A slide finds its zero point when this part, carried on the carriage's side, breaks a light beam.

Datum: the midpoint between its two M2 screws, which stand 6 mm apart along the travel on a flat vertical face. To someone who faces the screws, the motor lies to the right. The position below is that of the carriage at zero.
- The beam runs vertically, 13 mm from the datum toward the motor and 3.75 mm out from the face.
- It crosses a fork whose slot is 5 mm high, centred 2 mm above the datum. The slot opens 10.5 mm from the datum and ends at 16.5 mm. The fork's body starts 0.5 mm out from the face.
- The carriage may travel 2 mm further before its hard stop. Nothing may touch the fork.
- The user must be able to shift the trip point along the travel, at least 1 mm toward the motor and 0.5 mm away.
- No load; dry indoor air; 1,500 a year.

The beam is vertical, so it takes a horizontal blade to cut it, while the screws need a vertical leg. One bend gives both. The part is laser-cut from 0.6 mm DC01 steel, bent to a 0.6 mm inner radius, tumbled and blackened.

The finger is 4 mm wide and covers 2 to 6 mm out from the face, with the beam near its middle. Its tip is at 13 mm. Only the finger and a shallow nose enter the slot.

Both screws share one slot of 10 x 2.2 mm, set 0.5 mm off centre. The flag can move 0.5 mm toward the motor and 1.5 mm away, and the trip point shifts the opposite way. At the first setting, the tip stops 16.5 - 13 - 2 - 0.5 = 1 mm short of the slot's end. At the other, it still trips 0.5 mm before the hard stop. The finger's free corners are rounded to 0.3 mm.

The model, in build123d:

```python
"""Flag. A leg, and a finger folded out from its top. The origin lies on the carriage's side, between the two screws."""

from build123d import *

FLAG_T, FLAG_BEND_R = 0.6, 0.6  # thin enough for the brake's narrowest die
FLAG_H, FLAG_HEEL, FLAG_TAIL = 6, 7, 7
FLAG_SLOT_L, FLAG_SLOT_W, FLAG_SLOT_Y = 10, 2.2, -0.5  # 0.5 toward the motor and 1.5 away; at both ends it trips before the stop, and clears the fork
FLAG_ROOT, FLAG_NOSE = 7.5, 10.5  # the bend runs between these; only this shallow nose and the finger enter the fork
FLAG_REACH, FLAG_TIP, FLAG_FINGER_W = 6, 13, 4
FLAG_BEND_Z = FLAG_H / 2 - FLAG_T - FLAG_BEND_R  # where the leg ends and the finger turns outward


def flag_leg():
    """The slotted leg, with a shallow nose that carries the bend."""
    with BuildSketch(mode=Mode.PRIVATE) as leg:
        Polygon((-FLAG_HEEL, -FLAG_H / 2), (FLAG_TAIL, -FLAG_H / 2), (FLAG_TAIL, FLAG_H / 2), (FLAG_T - FLAG_ROOT, FLAG_H / 2), (-FLAG_ROOT, FLAG_BEND_Z),
                (-FLAG_NOSE, FLAG_BEND_Z), (-FLAG_NOSE, 0), (-FLAG_HEEL, 0), align=None)
        fillet([v for v in leg.vertices() if abs(v.Y - FLAG_BEND_Z) > 0.01], FLAG_T / 2)
        with Locations((FLAG_SLOT_Y, 0)):
            SlotOverall(FLAG_SLOT_L, FLAG_SLOT_W, mode=Mode.SUBTRACT)
    return leg.sketch


def flag_finger():
    """The flat beyond the bend, seen from above; it has blunt corners."""
    root, inner = -FLAG_T - FLAG_BEND_R, FLAG_FINGER_W - FLAG_REACH
    with BuildSketch(mode=Mode.PRIVATE) as finger:
        Polygon((root, -FLAG_ROOT), (-FLAG_REACH, -FLAG_ROOT), (-FLAG_REACH, -FLAG_TIP), (inner, -FLAG_TIP), (inner, -FLAG_NOSE), (root, -FLAG_NOSE), align=None)
        fillet([v for v in finger.vertices() if v.X < root - 0.01], FLAG_T / 2)
    return finger.sketch


with BuildPart() as flag:
    with BuildSketch(Plane.YZ):
        add(flag_leg())
    extrude(amount=-FLAG_T)
    with BuildSketch(Plane.XZ.offset(FLAG_ROOT)):
        with Locations((-FLAG_T - FLAG_BEND_R, FLAG_BEND_Z)):
            Circle(FLAG_BEND_R + FLAG_T)
            Circle(FLAG_BEND_R, mode=Mode.SUBTRACT)
            Rectangle(FLAG_H, FLAG_H, align=Align.MIN, mode=Mode.INTERSECT)
    extrude(amount=FLAG_NOSE - FLAG_ROOT)
    with BuildSketch(Plane.XY.offset(FLAG_H / 2)):
        add(flag_finger())
    extrude(amount=-FLAG_T)

result = flag.part
```
